Inside a robot hand's palm, a cross member links the frame at the back to the circuit board and palm cover at the front. Sizes are from the hand's middle (x) and the frame plate's front face (y = 0, forward positive).

- Frame: M2 screws come through the plate from behind, with about 4 mm of thread to spare for this part. Their places are free.
- Finger actuators, 12.5 mm in diameter, stand upright between frame and board at x = -34, -14, 6, 21.5 and 36.5. They fill y = 4.5 to 18.5.
- Board: 84 mm wide, its back at y = 23.8, held by M2 screws at x = ±38. Parts on its back need about 1 mm between the screws.
- Palm cover: side walls at x = ±44, one M1.6 screw through each at y = 21.7.
- Load: 25 N pushing backward, shared by the two ends.
- 400 a year.

The only gaps wide enough for a leg are the two 7.5 mm ones at x = -24 and -4; beside the index pair just 3 mm is free. So both 4.4 mm teeth stand left of the middle, and the right end overhangs.

That overhang sets the section. The bar is 5 mm high and 4.2 mm deep, less a 1.3 mm relief that keeps the board's parts clear, so 2.9 mm remain. With 12.5 N at the end, 46 mm from the tooth, the bending stress is 12.5 x 46 / (5 x 2.9² / 6) = 82 MPa. That is low for 7075-T6, though the end gives by about 0.6 mm.

The whole outline is milled from one side of a 5 mm thick blank, with 1.6 mm radii at the tooth roots. Threads go into the tooth ends and the bar's ends, and the board rests only on the two unrelieved ends.

CAD program (OpenSCAD, mm):

```openscad
// Palm bridge. Reaches forward between the actuators, and carries the main board and the palm cover.
//
// Here y runs backward, and the frame plate's front face lies at y = 21.2, so that the brief's y is 21.2 less this one.

$fn = 96;

PITCH = [[1.6, 0.35], [2, 0.4], [2.5, 0.45], [3, 0.5], [4, 0.7]];  // ISO 261 coarse
INSIDE_X = 44;
FRAME_Y = 21.2;
BRIDGE_Y = [-2.6, 1.6];
BRIDGE_T = 5;
TEETH_X = [-24, -4];
TOOTH_W = 4.4;
BOARD_SCREW_X = 38;
eps = 0.01;

front = BRIDGE_Y[0];
back = BRIDGE_Y[1];
boss = BOARD_SCREW_X - 2.5;  // the board rests on the two ends only

// A hole down from the origin, open at the top.
module hole(d, depth) {
    translate([0, 0, -depth]) cylinder(d = d, h = depth + eps);
}

// A blind thread, drilled two pitches deeper.
module tapped(d, depth) {
    hole(d, depth);
    hole(d - lookup(d, PITCH), depth + 2 * lookup(d, PITCH));
}

module bar_and_teeth() {
    offset(r = -1.6) offset(delta = 1.6) {
        translate([-INSIDE_X, front]) square([2 * INSIDE_X, back - front]);
        for (x = TEETH_X)
            translate([x - TOOTH_W / 2, back - 1]) square([TOOTH_W, FRAME_Y - back + 1]);
    }
}

// The flanks run on well below the front face, to leave room for the rounding.
module relief() {
    run = 10;
    offset(r = 3) offset(delta = -3) polygon([
        [-boss - 3 * run, front - 1.3 * run],
        [boss + 3 * run, front - 1.3 * run],
        [boss - 3, front + 1.3],
        [3 - boss, front + 1.3]
    ]);
}

difference() {
    linear_extrude(BRIDGE_T, center = true) difference() {
        bar_and_teeth();
        relief();
    }
    for (side = [-1, 1]) {
        translate([side * INSIDE_X, (front + back) / 2, 0]) rotate([0, side * 90, 0]) tapped(1.6, 3.6);
        translate([side * BOARD_SCREW_X, back, 0]) rotate([-90, 0, 0]) hole(2, back - front + eps);
    }
    for (x = TEETH_X)
        translate([x, FRAME_Y, 0]) rotate([-90, 0, 0]) tapped(2, 4.9);
}
```
